One bracket should carry all three aerials at the tail of a racing quadcopter. Coordinates are from the aircraft's centre, y forward, z from the deck; sizes in mm.

- Supports: two hexagonal posts, 5 across flats, at (±11.75, -82.5), 25 high between deck and roof.
- Video aerial: foot at (0, -89, 12), leaning 40° back. Its ferrule is 5.5 across and 9.3 long, and the stiff feed above it 4.5 across; a thin cable enters from below, and the plug crimped on its end, 2.8 across and 2 high, must pass too. The tip is 50.5 from the foot and may be knocked sideways with 15 N.
- Long dipole: lies across at y -104.3, z 2.7, with a middle part 3.4 across and 37 long.
- Short dipole: across at y -111, z 7.7; body 3 high, reaching 1.3 behind and 4.5 ahead of its wire.
- Both dipoles have 2.6 stems pointing forward.

Aerials get broken, so they must be replaceable. 2,000 a year.

A socket leaning at 40°, upright sleeves and horizontal bores would need several slides in a mould. At 2,000 a year I print it in PA12 powder, which needs no supports and is tough enough for snaps.

Two sleeves with 6 mm bores drop over the posts. At 24.8 mm high they are caught between deck and roof, so no screws are needed.

The video aerial's ferrule stands on a floor with a 4 mm cable hole, in a 5.8 mm bore. Two fingers snap over it by 0.35 mm. They spring in pockets, so the socket's wall stays closed round them and takes the side knock; that strength is to be tested.

Two rails run back to a 28 mm wide bar. The long dipole lies in a half-round groove in its rear face, to be held by cable ties. The short one pushes between two jaws, and the lower jaw snaps behind it.

CAD program (CadQuery, mm):

```python
"""Antenna holder. Its z is measured from the deck. Two sleeves go over the tail standoffs and a socket takes the video antenna; two rails carry the bar for the dipoles."""

import math
import cadquery as cq

TAIL_POST_X, TAIL_POST_Y = 11.75, -82.5
POST_H = 25
EDGE = 0.3  # lead-in chamfers
HOLDER_PLAY, BARB = 0.3, 0.35
HOLDER_SLEEVE_D, HOLDER_BORE, HOLDER_SLEEVE_H = 8.4, 6, POST_H - 0.2  # caught between deck and top plate
HOLDER_H, HOLDER_RAIL, HOLDER_BAR_W, HOLDER_BAR_H = 16, (6.2, 10.8), 28, 5.4
HOLDER_BAR_Y = -101.2
LONG_T_Y = -104.3
LONG_T_HUB = (3.4, 37)
SHORT_T_Y = -111
T_STEM_D = 2.6
SHORT_T_BODY, SHORT_T_H = (-1.3, 4.5), 3  # behind and ahead of its wire
LUG_W, JAW_W, JAW_T, JAW_GRIP = 5.6, 4, 1.1, 2.5
LONG_T_Z = HOLDER_BAR_H / 2
SHORT_T_Z = LONG_T_Z + 5
MAST_AT = (0, -89, 12)
MAST_LEAN = 40
MAST_SOCKET = (8.2, 12)
FERRULE_D, FERRULE_L, MAST_FLOOR, MAST_FLOOR_HOLE = 5.5, 9.3, 1.5, 4  # the ferrule stands on the floor, and two fingers snap over it
FINGER_W, FINGER_ROOT, FINGER_SLIT = 3, 3, 0.7
MAST_WALL, MAST_CORNER = 2.1, 3.5  # the socket is closed round its fingers, and bears a knock on the antenna
UP = (True, True, False)


def rounded(corners):
    """A polygon of (x, y, corner radius)."""
    outline = cq.Sketch().polygon([p[:2] for p in corners + corners[:1]])
    for x, y, radius in corners:
        if radius:
            outline = outline.reset().vertices(cq.selectors.NearestToPointSelector((x, y, 0))).fillet(radius)
    return outline.reset()


mast = cq.Plane(
    origin=MAST_AT,
    xDir=(1, 0, 0),
    normal=(0, -math.sin(math.radians(MAST_LEAN)), math.cos(math.radians(MAST_LEAN))),
)
posts, front = [(a * TAIL_POST_X, TAIL_POST_Y) for a in (-1, 1)], TAIL_POST_Y - 1
catch, stop, jaw = SHORT_T_Y + SHORT_T_BODY[0] - 0.1, SHORT_T_Y + SHORT_T_BODY[1] + 0.1, SHORT_T_H / 2 + 0.1
bore, barb, ledge = (FERRULE_D + HOLDER_PLAY) / 2, FERRULE_D / 2 - BARB, FERRULE_L + 0.1

sleeves = cq.Workplane("XY").pushPoints(posts).circle(HOLDER_SLEEVE_D / 2).extrude(HOLDER_SLEEVE_H)

rail_w = HOLDER_RAIL[1] - HOLDER_RAIL[0]
rail = (
    cq.Workplane("YZ", origin=(HOLDER_RAIL[0], 0, 0))
    .placeSketch(rounded([(front, 0, 0), (front, HOLDER_H, 0), (-92, HOLDER_H, 4), (HOLDER_BAR_Y - 1, HOLDER_BAR_H, 0), (HOLDER_BAR_Y - 1, 0, 0)]))
    .extrude(rail_w)
)
window = (
    cq.Workplane("YZ", origin=(HOLDER_RAIL[0], 0, 0))
    .placeSketch(rounded([(-88.5, 3, 1), (-88.5, 9, 1), (-93, 9, 1), (-98.5, 3, 1)]))
    .extrude(rail_w)
)
rails = rail.cut(window).mirror("YZ", union=True)

# the floor between the rails
floor = cq.Workplane("XY", origin=(0, (HOLDER_BAR_Y + front) / 2, 0)).box(2 * HOLDER_RAIL[0], front - HOLDER_BAR_Y, 1, centered=UP)
bar = cq.Workplane("XY", origin=(0, (HOLDER_BAR_Y + LONG_T_Y) / 2, 0)).box(HOLDER_BAR_W, HOLDER_BAR_Y - LONG_T_Y, HOLDER_BAR_H, centered=UP)

# The short dipole's body goes between two jaws, up to the lug; the lower jaw snaps behind it
lug = (
    cq.Workplane("YZ", origin=(0, 0, SHORT_T_Z))
    .placeSketch(rounded([(HOLDER_BAR_Y, -jaw - JAW_T, 0), (HOLDER_BAR_Y, jaw + JAW_T, 1), (stop, jaw + JAW_T, 0), (stop, -jaw - JAW_T, 0)]))
    .extrude(LUG_W / 2, both=True)
)
upper_jaw = (
    cq.Workplane("YZ", origin=(0, 0, SHORT_T_Z))
    .placeSketch(rounded([(stop, jaw, 0), (stop, jaw + JAW_T, 0), (stop - JAW_GRIP, jaw + JAW_T, 0.5), (stop - JAW_GRIP, jaw, 0.3)]))
    .extrude(JAW_W / 2, both=True)
)
lower_jaw = (
    cq.Workplane("YZ", origin=(0, 0, SHORT_T_Z))
    .polyline([
        (stop, -jaw), (catch, -jaw), (catch, BARB - SHORT_T_H / 2), (catch - 0.4, BARB - SHORT_T_H / 2), (catch - 1.6, -jaw - 0.2),
        (catch - 1.6, -jaw - JAW_T), (stop, -jaw - JAW_T),
    ])
    .close()
    .extrude(JAW_W / 2, both=True)
)

# The video antenna's socket reaches from rail to rail; each finger springs in a pocket of its wall
socket = (
    cq.Workplane(mast)
    .workplane(offset=-MAST_FLOOR)
    .placeSketch(
        cq.Sketch()
        .rect(2 * HOLDER_RAIL[0] + 1, 2 * (bore + MAST_WALL))
        .vertices()
        .fillet(MAST_CORNER)
        .reset()
        .circle(MAST_FLOOR_HOLE / 2, mode="s")
    )
    .extrude(MAST_SOCKET[1] + MAST_FLOOR)
    .cut(cq.Workplane(mast).circle(bore).extrude(MAST_SOCKET[1]))
)
barbs = (
    cq.Workplane(cq.Plane(mast.origin, mast.xDir, mast.yDir * -1))
    .polyline([(barb, ledge), (bore + 0.3, ledge), (bore + 0.3, MAST_SOCKET[1]), (bore + 0.1, MAST_SOCKET[1]), (barb, ledge + 0.8)])
    .close()
    .extrude(FINGER_W / 2, both=True)
    .mirror("YZ", union=True)
)
finger_l = MAST_SOCKET[1] - FINGER_ROOT
pockets = (
    cq.Workplane(mast)
    .workplane(offset=FINGER_ROOT)
    .circle(MAST_SOCKET[0] / 2 + FINGER_SLIT)
    .circle(MAST_SOCKET[0] / 2)
    .extrude(finger_l)
    .intersect(
        cq.Workplane(mast)
        .workplane(offset=FINGER_ROOT)
        .rect(2 * HOLDER_RAIL[0], FINGER_W + 2 * FINGER_SLIT)
        .extrude(finger_l)
    )
)
slits = (
    cq.Workplane(mast)
    .workplane(offset=FINGER_ROOT)
    .rarray(1, FINGER_W + FINGER_SLIT, 1, 2)
    .rect(MAST_SOCKET[0], FINGER_SLIT)
    .extrude(finger_l)
)
socket = socket.union(barbs).cut(pockets.union(slits))

hub = cq.Workplane("YZ", origin=(0, LONG_T_Y, LONG_T_Z)).circle(LONG_T_HUB[0] / 2).extrude(LONG_T_HUB[1] / 2, both=True)
stems = (
    cq.Workplane("XZ", origin=(0, HOLDER_BAR_Y, 0))
    .pushPoints([(0, LONG_T_Z), (0, SHORT_T_Z)])
    .circle((T_STEM_D + HOLDER_PLAY) / 2)
    .extrude(HOLDER_BAR_Y - stop)
)
bores = cq.Workplane("XY").pushPoints(posts).circle(HOLDER_BORE / 2).extrude(HOLDER_SLEEVE_H)
lead_ins = cq.Workplane("XY").pushPoints(posts).circle(HOLDER_BORE / 2 + EDGE).extrude(EDGE, taper=45)

holder = (
    sleeves.union(rails)
    .union(floor)
    .union(bar)
    .union(lug)
    .union(upper_jaw)
    .union(lower_jaw)
    .union(socket)
    .cut(hub)
    .cut(stems)
    .cut(bores)
    .cut(lead_ins)
)

result = holder
```
